Design the piece that swings an exhibit robot's arm outward by 0 to 75° and carries the servo for its forward swing. Forty a year, the same piece left and right.

Datum: the lift axis, x along it to the rear, z up, origin midway between two hubs whose faces are 108.4 mm apart. Each hub offers a 7.9 mm pilot and two 3.97 mm shoulder screws at z = ±8. Two servos drive the hubs, each with up to 3.6 N m at stall. They must not fight over errors below 0.8° each way at each end.

The swing axle crosses at x = -16, z = 0, in two 7.94 mm bushes whose flanges seat 27 mm apart. Its servo's case, 40.4 x 20 mm, is centred at x = 22, with ear holes 49.5 x 10 mm apart; tooth force reaches 200 N. The case goes in from outside, and its 1.5 mm lead leaves its rear end at z = 0, 22.7 mm below the ears. At 0° the arm rests against a padded post, 16 mm in diameter, parallel to x at z = 0, 40 mm inboard at the rear hub. The pad and bushes give 0.8 mm.

Two hubs facing each other and an axle crossing between them suggest a tray with four folded walls. I cut it from aluminium 5052-H32 and ream the bush and pilot holes after folding.

The end tabs take the lift torque, which twists their 16 mm necks. At 2.66 mm thick, 3.6 N m gives 106 MPa of shear, or 184 MPa equivalent, just under the yield of 193. The corner reliefs have 2 mm radii, because the torque passes them. The screw holes are 4.2 mm, so each hub can turn 0.8° each way in its tab, and the two can differ by 1.6°.

The long walls stand 27 mm apart outside. Both have the servo's window, so they take the tooth force in their own planes. They slope down toward the front to save weight. The window leaves only 0.3 mm along the case, and the lead needs 1.5 mm to pass the outer wall. Either wall can be the outer one, so both windows have a notch in the middle of their rear ends, 5 mm wide and 2 mm deep.

A 7 mm deep lever crosses the rear tab and reaches 43 mm to both sides, so one piece serves left and right. Its top stands 0.8 mm into the pad, so the arm hangs plumb.

The model, in FreeCAD:

```python
"""Shoulder yoke. A folded tray along x, which is the lift axis. Both long walls are alike, so that it serves either side.

It hangs on the pilots of two hubs and is driven by their pins, so that it floats and the two stub axles needn't lie in line."""

import FreeCAD as App
import Part
from FreeCAD import Vector

X = Vector(1, 0, 0)
CHANNEL = 32
HALF = CHANNEL / 2
BIG_HOLE = 8
SMALL_HOLE = 3.8
RING_R = 8
BUSH_FLANGE = 1
HUB_H = 8
MODULE = 0.8
MESH_PLAY = 0.1  # on the centres: with the backlash a mesh bears 0.32, and window, pilots and bushes stray by 0.27
PINION_TEETH, GEAR_TEETH = 40, 80
SERVO_L = 40.4
SERVO_W = 20
SERVO_HOLES = (49.5, 10)
SERVO_OFFSET = 10.1  # from the output to the middle of the case
SERVO_WINDOW = (SERVO_L + 0.3, SERVO_W + 0.3)  # it locates the case
GEAR_CENTRES = MODULE * (PINION_TEETH + GEAR_TEETH) / 2 + MESH_PLAY
LEG_Y = 48
TORSO_Y = LEG_Y + CHANNEL
BEAM_Y = (-LEG_Y, TORSO_Y + CHANNEL)
ARM_Y = 16
YOKE_Y = sum(BEAM_Y) / 2
YOKE_FLOAT = 0.8  # takes up the frame's tolerances; the gears' hubs set the end play
YOKE_L = BEAM_Y[1] - BEAM_Y[0] - CHANNEL - 2 * (BUSH_FLANGE + YOKE_FLOAT + HUB_H)
YOKE_T, YOKE_BEND_R = 2.66, 2.66  # each lift servo's torque twists the neck of a tab
YOKE_W = 27  # both walls hold the swing servo's case, and so take the tooth force in their own planes
YOKE_DEPTH, YOKE_TOP, YOKE_TAB_W, YOKE_WALL_L = 20, 13, 16, YOKE_L - 7.5
YOKE_NECK, YOKE_FOOT = YOKE_TAB_W, YOKE_WALL_L - 4  # what the corners' reliefs leave of the bends of a tab and of a wall
YOKE_SLOPE = (44, 23)  # the walls fall away toward the front: length and drop
YOKE_NOTCH = (2, 5)  # in the rear end of each window, to let the servo's lead through: depth and width
YOKE_RELIEF, YOKE_RELIEF_R = (8, 7.5), 2  # round, since the lift's torque passes these corners
YOKE_RELIEF_H = 8  # from the underside to past the bends
YOKE_PIN_HOLE = 4.2  # 0.8 degrees of play each way at each end, so that the two lift servos don't work against each other
REST_X = 40
REST_D = 16
LEVER_REACH, LEVER_W, LEVER_ROOT = 43, 7, 16  # the yoke's lever that meets it
REST_PRELOAD = 0.8  # the lever stands into the pad by what pad, yoke and bushes give under the arm's weight: the arm hangs plumb, clear of the thigh


def servo_holes(x=0, y=0):
    """The four ear holes round the middle of a servo's case."""
    return [(x + i * SERVO_HOLES[0] / 2, y + k * SERVO_HOLES[1] / 2, SMALL_HOLE) for i in (-1, 1) for k in (-1, 1)]


def bent_sheet(length, width):
    """A channel along x, of sheet bent up at both sides; the width is over the outsides."""
    def block(inset):
        bottom = inset - YOKE_DEPTH
        box = Part.makeBox(length, width - 2 * inset, YOKE_TOP - bottom, Vector(-length / 2, inset - width / 2, bottom))
        bends = [e for e in box.Edges if abs(e.CenterOfMass.x) < 1e-6 and abs(e.CenterOfMass.z - bottom) < 1e-6]
        return box.makeFillet(YOKE_BEND_R + YOKE_T - inset, bends)

    return block(0).cut(block(YOKE_T))


def yoke_wall_holes():
    """In a long wall, about the yoke's middle: the swing axle's bush and the servo's ears."""
    return [(ARM_Y - YOKE_Y, 0, BIG_HOLE)] + servo_holes(yoke_window())


def yoke_window():
    return ARM_Y - YOKE_Y + GEAR_CENTRES - SERVO_OFFSET


def yoke_tab_holes():
    """For a hub's pilot and its two driving pins."""
    return [(0, 0, BIG_HOLE), (0, -RING_R, YOKE_PIN_HOLE), (0, RING_R, YOKE_PIN_HOLE)]


def yoke_lever():
    """Across the rear tab, about the lift axis; its inboard end lies under the padded post."""
    top = REST_PRELOAD - REST_D / 2
    bottom = top - LEVER_W
    half = [(LEVER_REACH, bottom), (LEVER_REACH, top), (REST_X - REST_D / 2, top), (YOKE_TAB_W / 2, bottom + LEVER_ROOT)]
    outline = half + [(-u, v) for u, v in reversed(half)]
    points = [Vector(YOKE_L / 2 - YOKE_T, u, v) for u, v in outline]
    lever = Part.Face(Part.makePolygon(points + points[:1])).extrude(X * YOKE_T)
    tips = [e for e in lever.Edges if abs(abs(e.CenterOfMass.y) - LEVER_REACH) < 1e-6 and e.BoundBox.XLength > YOKE_T / 2]
    return lever.makeFillet(2, tips)


def yoke_slope():
    """What is cut off a long wall's upper front corner."""
    front, (length, drop) = -YOKE_WALL_L / 2, YOKE_SLOPE
    return [(front, YOKE_TOP), (front, YOKE_TOP - drop), (front + length, YOKE_TOP)]


walls = bent_sheet(YOKE_WALL_L, YOKE_W)
tabs = bent_sheet(YOKE_TAB_W, YOKE_L)
tabs.rotate(Vector(0, 0, 0), Vector(0, 0, 1), 90)
yoke = walls.fuse(tabs).fuse(yoke_lever()).removeSplitter()

cuts = [Part.makeCylinder(d / 2, 2 * HALF, Vector(x, -HALF, z), Vector(0, 1, 0)) for x, z, d in yoke_wall_holes()]

length, height = SERVO_WINDOW
window = Part.makeBox(length, 2 * HALF, height, Vector(yoke_window() - length / 2, -HALF, -height / 2))
depth, width = YOKE_NOTCH
notch = Part.makeBox(2 * depth, 2 * HALF, width, Vector(yoke_window() + length / 2 - depth, -HALF, -width / 2))
cuts.append(window.fuse(notch).removeSplitter())

slope = [Vector(x, -HALF, z) for x, z in yoke_slope()]
cuts.append(Part.Face(Part.makePolygon(slope + slope[:1])).extrude(Vector(0, 2 * HALF, 0)))

cuts += [Part.makeCylinder(d / 2, YOKE_L, Vector(-YOKE_L / 2, y, z), X) for y, z, d in yoke_tab_holes()]

length, width = YOKE_RELIEF
for i in (-1, 1):
    for k in (-1, 1):
        x, y = i * (YOKE_FOOT + length) / 2, k * (YOKE_NECK + width) / 2
        relief = Part.makeBox(length, width, 2 * YOKE_RELIEF_H, Vector(x - length / 2, y - width / 2, -YOKE_DEPTH - YOKE_RELIEF_H))
        cuts.append(relief.makeFillet(YOKE_RELIEF_R, relief.Edges))

for tool in cuts:
    yoke = yoke.cut(tool)

result = yoke.removeSplitter()
Part.show(result)
```
